An auxiliary strap hooks to a wire ring on the outside of a prosthetic socket. This part ties the ring to the wall.

- The ring's upper bar is 2.7 mm wire, lying level against the wall. The ring's side legs are 24.3 mm apart inside.
- The only fixing point is a 4.2 mm hole in the 5.3 mm polypropylene wall, 18 mm above the bar's axis.
- The ring must swing freely outward but never come out.
- Pull: 150 N down the wall; now and then the strap is tugged away from it.
- Worn under clothing, with sweat.
- The ring is already a closed shape when it is fitted.
- Make 300 a year.

Since the ring arrives closed, the tab has an open channel on its wall side. It is laid over the bar, and the wall then shuts the channel. The channel is 3.2 mm wide for the 2.7 mm wire, under a roof 2.95 mm thick. A width of 21.6 mm fits between the ring's legs with 1.35 mm of play on each side.

One 4 mm rivet holds the rounded upper end, 19 mm wide there. Straight down the wall, the wire pulls 3 mm nearer the wall than the middle of the roof, which is the weak section: 6 × 150 × 3 / (21.6 × 2.95²) + 150 / (21.6 × 2.95) = 17 MPa. A full pull square to the wall is far worse: 6 × 150 × 18 / (14.8 × 5²) = 44 MPa. That is about what printed nylon stands, even at 5 mm thick, so this case needs a pull test.

PA12 powder printing forms the channel and its rounded hump without tooling.

The model, in CadQuery:

```python
"""Ring tab."""

import cadquery as cq

TAB_R = 9.5
TAB_W = 21.6
TAB_L = 18
TAB_T = 5
RING_WIRE = 2.7

plate = (
    cq.Workplane("XY")
    .moveTo(-TAB_W / 2, -TAB_L)
    .lineTo(TAB_W / 2, -TAB_L)
    .lineTo(TAB_R, 0)
    .threePointArc((0, TAB_R), (-TAB_R, 0))
    .close()
    .extrude(TAB_T)
)

fold = (
    cq.Workplane("XY")
    .box(TAB_W, RING_WIRE + 6.5, RING_WIRE + 3.2, centered=(True, True, False))
    .edges("|X and >Z")
    .fillet(3)
    .translate((0, -TAB_L, 0))
)

slot = (
    cq.Workplane("YZ")
    .center(-TAB_L, 0)
    .slot2D(2 * RING_WIRE + 0.5, RING_WIRE + 0.5, 90)
    .extrude(TAB_W, both=True)
)

bore = cq.Workplane("XY").circle(4.2 / 2).extrude(TAB_T)

result = plate.union(fold).cut(slot).cut(bore)
```
